- Fills the gap between a row of voltage regulators and the flat metal frame that cools them, one pad at each end of a GPU module.
- The gap is 0.7 mm, ±0.15 with all tolerances.
- The regulators cover 16 x 46 mm. Above them the frame is flat and free of holes over 20 x 53 mm, on the same centre.
- They give off 30 W, and their tops may be live.
- The pad may push back with 70 N at most.
- It must stay on the frame while the cooler is lowered into place, and is renewed whenever the cooler comes off.
- 40,000 a year, plus spares.

Live parts and an uneven gap call for something soft that conducts heat but not current: silicone sheet with a ceramic filler. Its own tack holds it to the frame, so no glue has to be cleaned off at a change.

Stock 1 mm sheet is squeezed by 30% in the nominal gap, and by 15 to 45% at its limits, so it always touches. Thicker sheet would be squeezed further in the same gap and push harder.

At 18 x 48 the pad overlaps the regulators by 1 mm on every side, which covers a slightly crooked placing. Over the regulators' 16 x 46 mm, 70 N is 0.095 MPa, so the grade must be a soft one; its force at full squeeze is to be tested.

A steel-rule die cuts the outline. Corners of 1 mm suit the bent rule and are less likely to lift than sharp ones.

CAD program (FreeCAD, mm):

```python
"""Tray pad."""

import FreeCAD as App
import Part
from FreeCAD import Vector

TRAY_PAD = (18, 48)
PAD_T = 1
PAD_R = 1

length, width = TRAY_PAD
pad = Part.makeBox(length, width, PAD_T, Vector(-length / 2, -width / 2, 0))
vertical_edges = [
    e for e in pad.Edges
    if abs(e.Vertexes[0].Z - e.Vertexes[1].Z) > PAD_T / 2
]
result = pad.makeFillet(PAD_R, vertical_edges)

Part.show(result)
```
